- Lower half of a door drive's housing. It holds the output shaft's lower bearing and the drive's foot.
- Datum: output shaft axis; x right, y back, z up from the shelf.
- Bearing: 26 mm outside, 8 wide, from z 4.5.
- Upper half: joint at z 44, with a rebate for a lip, 2.3 mm high and from 1.45 mm inside the outline inward; outline x −90.2 to 40, y −40 to 36, front right corner R40. Its screw bosses start at z 54, for 4.2 × 32 tapping screws from below, at (−81.2, −31), (−29.2, −31), (31, 27), (−81.2, 27). Ring dowels of 6 mm surround the second and third.
- Belt: z 18 to 43; its runs leave 14.3 mm either side of a line at 41° from x toward y.
- Foot: upright M6 screw at (33.3, 53).
- Four motor screws, 22.5 mm around (−53.2, 0) at 65, 115, 245 and 295°, need a driver from below; to tension the inner belt, from motor to output shaft, they shift −1 to +2 in x.
- Loads: 195 N on the bearing, 183 N at the foot; parcel drops.
- 6,000 a year.

The shell needs an accurate bearing seat in a complex box, 6,000 times a year. That suits injection moulding in PA6-GF30, with the bearing and dowel seats cut afterwards in one clamping.

- Walls are 3 mm. The bearing boss is 32 mm across, and ribs 7 mm high tie it to the walls.
- The screws are only 32 mm long, so they sit in pockets that rise 41 mm from the underside. Posts stand 10 mm above the joint to meet the upper bosses.
- The belt mouths start at z 15 and are open at the joint, so the belt is laid in. A column 15 mm wide stays between them for the corner screw, about 4 mm clear of the belt's teeth.
- The foot is an ear 10 mm high with a 9 mm hole for a steel sleeve, because nylon would creep under an M6 screw.
- Four 9 mm floor holes, centred on the screws' travel, admit the driver.
- A lip 2 mm high covers the joint.

CAD program (CadQuery, mm):

```python
"""Lower shell. With stock: as moulded, the seats of bearing and dowels not yet cut to size.

Built upside down: x = y = 0 is the motor's axis, with the output shaft at x = 53.2; z = 0 is the joint face and z = 44 the underside, and y runs to the front.
The positions listed first still count y to the back; the code turns them over.
"""

import math
import cadquery as cq

LEAD_IN = 0.4  # chamfer of the bearing seat's mouth and of the lip
LOWER_H = 44
CENTRES = 53.2  # motor shaft to output shaft, as the inner belt sets it
ROUND_R = 40  # the round corner, about the output shaft
LEFT, RIGHT, FRONT, BACK = -37, CENTRES + ROUND_R, -ROUND_R, 36
CORNER_R, EDGE_R, SEAM = 3, 1.5, 0.3
WALL, INNER_R, DRAFT = 3, 1.2, 0.6
LIP_W = 1.3
LIP_H = 2
LIP_DRAFT = 3
RIB_T = 1.7
ROOT_R = 0.8
LOWER_RIB_H = 7
SCREW_EDGE, SCREW_MID_X = 9, 24
MID_SCREW, CORNER_SCREW = (SCREW_MID_X, FRONT + SCREW_EDGE), (RIGHT - SCREW_EDGE, BACK - SCREW_EDGE)
SHELL_SCREWS = [(LEFT + SCREW_EDGE, FRONT + SCREW_EDGE), MID_SCREW, CORNER_SCREW, (LEFT + SCREW_EDGE, BACK - SCREW_EDGE)]
SHELL_HOLE_D = 4.5
BOSS_D = 8.5
BOSS_Z = 10
COUNTERBORE = 5
DOWELS = (CORNER_SCREW, MID_SCREW)  # ring dowels round these two screws keep the output bearings in line
DOWEL_D = 6
DOWEL_SEAT = 4.2
COLUMN_R, POCKET_R, SCREW_SEAT = 6.4, 4.4, 3  # the lower shell's screw columns
BELT_ANGLE = math.degrees(math.atan2(CORNER_SCREW[1], CORNER_SCREW[0] - CENTRES))
MOUTH_FRONT = 6
MOUTH_DOWN = 29
MOUTH_LEFT, COLUMN_W = 52, 15  # the mouth in the back wall, and the column between the two
EAR_ROOT, EAR_AT, EAR_W, EAR_H = (82, 34), (86.5, 53), 15, 10  # the fixing ear under the belt
EAR_HOLE_D = 9
EAR_WALL = 2.5
SLIDE_IN = 2
SLIDE_OUT = 1
DRIVER_HOLE_D = 9
SEAT_BOSS_D, SEAT_RELIEF_D = 32, 21
B6000 = (10, 26, 8, 15.1, 4.8)
MOUNT_R = 22.5
MOUNT_ANGLES = (65, 115, 245, 295)  # a driver passes the inner belt to each
LOWER_BEARING_Z = 4.5


def polar(radius, angle):
    return radius * math.cos(math.radians(angle)), radius * math.sin(math.radians(angle))


def lean(height, angle=DRAFT):
    return height * math.tan(math.radians(angle))


def outline(corners):
    """A flat outline from (x, y) and (x, y, radius) corners."""
    if sum(a[0] * b[1] - b[0] * a[1] for a, b in zip(corners, corners[1:] + corners[:1])) < 0:
        corners = corners[::-1]
    points = [c[:2] for c in corners]
    flat = cq.Sketch().polygon(points + points[:1])
    for corner in corners:
        if len(corner) > 2:
            nearest = cq.selectors.NearestToPointSelector((corner[0], corner[1], 0))
            flat = flat.reset().vertices(nearest).fillet(corner[2])
    return flat.reset()


def section(corners):
    """A half section of (r, z) and (r, z, radius) corners, revolved about z."""
    return cq.Workplane("XZ").placeSketch(outline(corners)).revolve(360, (0, 0, 0), (0, 1, 0))


def shell_outline(inset=0.0, small=None):
    small = small or max(CORNER_R - inset, INNER_R + 0.6)
    x0, x1, y0, y1 = LEFT + inset, RIGHT - inset, -(FRONT + inset), -(BACK - inset)
    return outline([(x0, y0, small), (x1, y0, ROUND_R - inset), (x1, y1, small), (x0, y1, small)])


def rib(start, end, floor, height):
    """A drafted rib that hangs from the floor of a shell."""
    run = cq.Vector(*end) - cq.Vector(*start)
    plane = cq.Plane(origin=(*start, floor), xDir=cq.Vector(0, 0, 1).cross(run), normal=run)
    foot = RIB_T / 2 + 2 * ROOT_R
    flank = [(foot, 0.5), (foot, 0.05), (RIB_T / 2, 0.05, ROOT_R), (RIB_T / 2 - lean(height), -height)]
    profile = outline(flank + [(-c[0], *c[1:]) for c in flank[::-1]])
    return cq.Workplane(plane).placeSketch(profile).extrude(run.Length)


def seat_boss(mouth, shoulder, floor, stock):
    """The boss for a 6000 bearing; its seat is moulded with stock and bored to H7."""
    r, wide, relief = B6000[1] / 2, SEAT_BOSS_D / 2 + lean(floor - mouth), SEAT_RELIEF_D / 2
    foot, buried = wide + 2 * ROOT_R, floor + 0.5
    return section([(r + LEAD_IN, mouth), (SEAT_BOSS_D / 2, mouth), (wide, floor + 0.05, ROOT_R), (foot, floor + 0.05), (foot, buried), (relief, buried), (relief, shoulder),
                    (r - 1.4 * stock, shoulder), (r - stock, mouth + LEAD_IN + stock)])


def walls_beside(x, y):
    """Which way the walls lie that a shell screw stands next to."""
    return (0 if x == SCREW_MID_X else math.copysign(1, x)), math.copysign(1, y)


def mouths(depth, reach=2.0):
    """The two ways for the belt's runs, through the right wall and the back wall."""
    ways = (
        outline([(MOUTH_LEFT, -MOUTH_FRONT), (RIGHT + reach, -MOUTH_FRONT), (RIGHT + reach, -BACK - reach), (MOUTH_LEFT, -BACK - reach)])
        .push([(CENTRES, 0)])
        .rect(4 * RIGHT, COLUMN_W, angle=-BELT_ANGLE, mode="s")
        .reset()
    )
    return cq.Workplane("XY", origin=(0, 0, -LIP_H - 1)).placeSketch(ways).extrude(depth + LIP_H + 1, taper=DRAFT)


def dowel_seat(stock):
    """The seat of a ring dowel, from z = 0 up; it is moulded with stock and reamed to H7."""
    r, cored = DOWEL_D / 2 - stock, DOWEL_D / 2 - 0.25
    step = [] if stock else [(r, DOWEL_SEAT), (cored, DOWEL_SEAT)]
    return section([(0, 0), (DOWEL_D / 2 + SEAM, 0), (r, SEAM + stock), *step, (cored, COUNTERBORE), (0, COUNTERBORE)])


def pocket_outline(x, y, grow=0.0):
    sx, sy = walls_beside(x, y)
    near, far, r = POCKET_R + grow, SCREW_EDGE - WALL - 0.6 + grow, POCKET_R - 1.5 + grow
    left, right, nose = -far if sx < 0 else -near, far if sx > 0 else near, near + 0.4 if sx > 0 else r
    return outline([(left, sy * near, r), (right, sy * near, nose), (right, -sy * far, r), (left, -sy * far, r)])


def screw_pocket(x, y):
    """The pocket in the lower shell's bottom that a shell screw sits in; it reaches toward the walls, which keeps them even."""
    height = LOWER_H - SCREW_SEAT + 1
    return (
        cq.Workplane("XY", origin=(x, -y, SCREW_SEAT))
        .placeSketch(pocket_outline(x, y), pocket_outline(x, y, lean(height)).moved(cq.Location((0, 0, height))))
        .loft(ruled=True)
    )


def lower_room_outline(inset=0.0):
    """The room of the lower shell, with the four screw columns standing into it."""
    x0, x1, y0, y1 = LEFT + WALL + inset, RIGHT - WALL - inset, FRONT + WALL + inset, BACK - WALL - inset
    column = COLUMN_R + inset
    reach, r, big = SCREW_EDGE - WALL + COLUMN_R, INNER_R + 0.6 - inset, column - 1.5
    corners = [(x0, y0 + reach, r), (x0 + reach, y0 + reach, big), (x0 + reach, y0, r), (SCREW_MID_X - column, y0, r), (SCREW_MID_X - column, y0 + reach, big), (SCREW_MID_X + column, y0 + reach, big),
               (SCREW_MID_X + column, y0, r), (x1, y0, ROUND_R - WALL - inset), (x1, y1 - reach, r), (x1 - reach, y1 - reach, column), (x1 - reach, y1, r), (x0 + reach, y1, r), (x0 + reach, y1 - reach, big), (x0, y1 - reach, r)]
    return outline([(x, -y, radius) for x, y, radius in corners])


stock = 0.0

floor = LOWER_H - WALL
root, tip = cq.Vector(EAR_ROOT[0], -EAR_ROOT[1]), cq.Vector(EAR_AT[0], -EAR_AT[1])
shell = (
    cq.Workplane("XY")
    .placeSketch(shell_outline())
    .extrude(LOWER_H, taper=DRAFT)
    .edges(">Z")
    .fillet(EDGE_R)
    .edges("<Z")
    .chamfer(SEAM)
)

# fixing ear behind the right corner; its top falls away for the slide that forms it
middle, along = (root + tip) * 0.5, (root - tip).normalized()
ear = (
    cq.Workplane("XY", origin=(middle.x, middle.y, LOWER_H - EAR_H))
    .slot2D((root - tip).Length + EAR_W, EAR_W, math.degrees(math.atan2(along.y, along.x)))
    .extrude(EAR_H, taper=2 * DRAFT)
)
ear_top, ear_back = LOWER_H - EAR_H, -BACK - 40
ear_space = (
    cq.Workplane("YZ", origin=(CENTRES, 0, 0))
    .polyline([
        (-BACK + WALL - 0.5, ear_top + lean(0.5, 1)),
        (ear_back, ear_top + lean(-BACK + WALL - ear_back, 1)),
        (ear_back, LOWER_H + 1),
        (-BACK + WALL - 0.5, LOWER_H + 1),
    ])
    .close()
    .extrude(2 * ROUND_R)
)
shell = shell.union(ear.intersect(ear_space))
shell = shell.cut(cq.Workplane("XY", origin=(tip.x, tip.y, LOWER_H - EAR_H)).circle(EAR_HOLE_D / 2).extrude(EAR_H))
# coring
ends = [tip + along * (EAR_HOLE_D / 2 + EAR_WALL) + along.cross(cq.Vector(0, 0, side)) * (EAR_W / 2 - EAR_WALL) for side in (1, -1)]
ends += [end + along * ((lean(LOWER_H) - BACK - end.y) / along.y) for end in ends[::-1]]
coring = (
    cq.Workplane("XY", origin=(0, 0, LOWER_H))
    .placeSketch(outline([(end.x, end.y, INNER_R) for end in ends]))
    .extrude(WALL - EAR_H, taper=2 * DRAFT)
)
shell = shell.cut(coring)

room = (
    cq.Workplane("XY")
    .placeSketch(lower_room_outline(), lower_room_outline(lean(floor)).moved(cq.Location((0, 0, floor))))
    .loft(ruled=True)
    .edges(">Z")
    .fillet(INNER_R)
)
shell = shell.cut(room)

# lip that leads the upper shell on and covers the joint
lip_lean = lean(LIP_H, LIP_DRAFT)
lip = (
    cq.Workplane("XY")
    .placeSketch(shell_outline(WALL - LIP_W))
    .extrude(-LIP_H, taper=LIP_DRAFT)
    .edges("<Z")
    .chamfer(LEAD_IN)
)
lip_room = (
    cq.Workplane("XY", origin=(0, 0, -LIP_H))
    .placeSketch(shell_outline(WALL - lip_lean, INNER_R + 0.6 + lip_lean))
    .extrude(LIP_H, taper=LIP_DRAFT)
)
shell = shell.union(lip.cut(lip_room)).cut(mouths(MOUTH_DOWN))

# bearing boss and floor ribs
boss = seat_boss(LOWER_H - LOWER_BEARING_Z - B6000[2] - 0.5, LOWER_H - LOWER_BEARING_Z, floor, stock)
shell = shell.union(boss.translate((CENTRES, 0, 0)))
hub, inside = SEAT_BOSS_D / 2 - 1, WALL - 1
ribs = [((LEFT + inside, 0), (CENTRES - hub, 0)), ((0, -FRONT - inside), (0, inside - BACK)), ((CENTRES, -hub), (CENTRES, inside - BACK))]
ribs += [[(CENTRES + x, y) for x, y in (polar(hub, a), polar(ROUND_R - inside, a))] for a in (-BELT_ANGLE, 0, 45, 90)]
for start, end in ribs:
    shell = shell.union(rib(start, end, floor, LOWER_RIB_H))

# a driver reaches the motor screws through the floor, so the inner belt is tensioned in the closed housing
driver_holes = (
    cq.Workplane("XY", origin=((SLIDE_IN - SLIDE_OUT) / 2, 0, floor))
    .pushPoints([polar(MOUNT_R, a) for a in MOUNT_ANGLES])
    .circle(DRIVER_HOLE_D / 2)
    .extrude(WALL)
)
shell = shell.cut(driver_holes)

# screws enter from below, through posts that meet the upper shell's bosses
for x, y in SHELL_SCREWS:
    at = cq.Vector(x, -y, -BOSS_Z)
    post = cq.Solid.makeCone(BOSS_D / 2, BOSS_D / 2 + lean(BOSS_Z), BOSS_Z, at)
    hole = cq.Solid.makeCone(SHELL_HOLE_D / 2, SHELL_HOLE_D / 2 + lean(BOSS_Z + SCREW_SEAT), BOSS_Z + SCREW_SEAT, at)
    shell = shell.cut(screw_pocket(x, y)).union(cq.Workplane(obj=post)).cut(cq.Workplane(obj=hole))
seat = dowel_seat(stock)
for x, y in DOWELS:
    shell = shell.cut(seat.translate((x, -y, -BOSS_Z)))

result = shell
```
